Please design the lower flange of the welded I-beams that carry a robot's floor track. Take the beam's centreline as datum. The web, 9.5 mm thick, stands on that line and will be cut to suit your part. The upper flange is 88.9 mm wide and 15.9 mm thick, and the whole beam is 158.75 mm high. The beam fits between two cross tubes whose faces are 1,834.9 mm apart, and is welded to them. Underneath, it is welded to three grouted foot plates at 650 mm pitch, each 200 mm wide along the beam. At each foot a side plate is welded on, its inner face 44.45 mm from the centreline. The worst load is 19 kN on one beam, midway between feet, and the beam should sag less than 0.05 mm there. Floor anchors stand clear of the beam. It is used indoors and painted with the bed. Two per track, 400 a year.

The flange has to weld well on all sides and give the beam stiffness, so it is a plain length of S235 flat bar, sawn to 1,834.9 mm to fill the gap between the tubes.

It is 88.9 mm wide: centred on the web, its edge then just meets the side plates at 44.45 mm. At 15.9 mm thick it equals the upper flange, which puts the neutral axis at mid-height and loads both faces alike. The beam's second moment is then about 16.1 million mm⁴. Between the foot plates 450 mm of it are free. Taken as simply supported over that span, it bends by 19,000 × 450³ / (48 × 210,000 × 16.1 million) = 0.011 mm, at about 11 MPa. On so short a beam shear counts for more: in the web, 127 mm high, it adds 19,000 × 450 / (4 × 81,000 × 9.5 × 127) = 0.022 mm. The sag is thus 0.033 mm, within the 0.05 mm allowed.

It has no holes, since the anchors pass beside it and every joint is a weld. Sawing is therefore the only step before the bed is welded.

The part in CadQuery (millimetres):

```python
"""Beam flange."""

import cadquery as cq

INCH = 25.4
BED_LENGTH = 2000
END_TUBE = 3.25 * INCH
BEAM_LENGTH, FLANGE_W, FLANGE_T = BED_LENGTH - 2 * END_TUBE, 3.5 * INCH, 5 / 8 * INCH  # I-beams welded from flats

result = cq.Workplane("XY").box(FLANGE_W, FLANGE_T, BEAM_LENGTH)
```
